Students work close to this ROV, so the intake of each ducted thruster needs a guard. Six are alike on every vehicle, 300 a year.

Datum is the duct's front rim. The duct is 100 mm outside and 91 mm inside. Three M3 threads sit in its outer wall, 120 degrees apart and 11 mm behind the rim. The propeller is 88 mm across, and its hub stands 6 mm ahead of the rim. It gives 15 N, so the intake must stay as open as safety allows.

On two thrusters the guard is the foremost point of the vehicle. It should survive a bump against a wall at 0.3 m/s with 6.5 kg behind it, about 0.3 J. Fresh and sea water, down to 100 m.

Fingers set the mesh and flow sets the bars. Square openings of 7.2 mm at 9 mm pitch keep fingers out and leave (7.2 / 9)² = 64% open, with bars 1.8 mm wide.

The mesh is a dome, 19 mm high and 3 mm thick. It clears the turning hub by 10 mm, and a bump from ahead presses the bars lengthwise rather than bending a flat grid. Whether it takes 0.3 J is still to be tested.

A 104 mm rim rests on the duct. Three lugs, 12 mm wide and 2.4 mm thick, reach back over its outside to the threads, each with a small rib along both edges for stiffness. PA12 powder printing makes mesh and lugs in one piece without supports, and the domes nest in the chamber, which suits a few hundred a year.

The model, in CadQuery:

```python
"""Guard."""

import math
import cadquery as cq

GAP = 0.2                                       # round printed pieces
CLEAR = {2: 2.4, 2.2: 2.7, 2.9: 3.3, 3: 3.4, 4: 4.5, 5: 5.5}
DUCT_OD = 100
GUARD_D, GUARD_OPEN, GUARD_RIM, GUARD_RISE, GUARD_T = 104, 92, 3, 19, 3
MESH_PITCH, MESH_BAR = 9, 1.8
LUG_ANGLES, LUG_W, LUG_L, LUG_T, LUG_SCREW_Z = (90, 210, 330), 12, 16, 2.4, -11
LUG_R = DUCT_OD / 2 + GAP + LUG_T
LUG_RIB = (1.8, 1.4)                            # a rib along each edge of a lug: width, height
SIDES = (-1, 1)


def mesh_openings(height):
    """Square openings, set diagonally."""
    count = 2 * round(GUARD_OPEN / MESH_PITCH / 2) + 1
    return (
        cq.Workplane("XY")
        .rarray(MESH_PITCH, MESH_PITCH, count, count)
        .rect(MESH_PITCH - MESH_BAR, MESH_PITCH - MESH_BAR)
        .extrude(height)
        .rotate((0, 0, 0), (0, 0, 1), 45)
        .intersect(cq.Workplane("XY").circle(GUARD_OPEN / 2).extrude(height))
        .solids()
        .filter(lambda opening: opening.Volume() > 8 * height)
    )


def guard_lug():
    root = (LUG_R - LUG_T - 1, 0, 0)
    tab = (
        cq.Workplane("YZ", origin=root)
        .center(0, (GUARD_RIM - 1 - LUG_L) / 2)
        .rect(LUG_W, LUG_L + GUARD_RIM - 1)
        .extrude(LUG_T + 1)
        .edges("|X")
        .fillet(1.5)
    )
    ribs = (
        cq.Workplane("YZ", origin=root)
        .pushPoints([(s * (LUG_W - LUG_RIB[0]) / 2, -LUG_L / 2 + 1) for s in SIDES])
        .rect(LUG_RIB[0], LUG_L - 2)
        .extrude(LUG_T + 1 + LUG_RIB[1])
    )
    screw = cq.Workplane("YZ", origin=(LUG_R, 0, LUG_SCREW_Z)).circle(CLEAR[3] / 2).extrude(-4)
    return tab.union(ribs).cut(screw)


outer, inner = GUARD_D / 2, GUARD_OPEN / 2 - 1
ball = ((outer - 1.5) ** 2 + (GUARD_RISE - GUARD_RIM) ** 2) / (2 * (GUARD_RISE - GUARD_RIM))
under = GUARD_RISE - ball + math.sqrt((ball - GUARD_T) ** 2 - inner ** 2)

guard = (
    cq.Workplane("XZ")
    .moveTo(inner + 2, 0)
    .lineTo(outer, 0)
    .lineTo(outer, GUARD_RIM - 1)
    .lineTo(outer - 1.5, GUARD_RIM)
    .radiusArc((0, GUARD_RISE), -ball)
    .lineTo(0, GUARD_RISE - GUARD_T)
    .radiusArc((inner, under), ball - GUARD_T)
    .close()
    .revolve(360, (0, 0, 0), (0, 1, 0))
)
lug = guard_lug()
for angle in LUG_ANGLES:
    guard = guard.union(lug.rotate((0, 0, 0), (0, 0, 1), angle))
guard = guard.cut(cq.Workplane("XY").circle(DUCT_OD / 2 + GAP).extrude(-LUG_L))
guard = guard.cut(mesh_openings(GUARD_RISE + 1))

result = guard
```
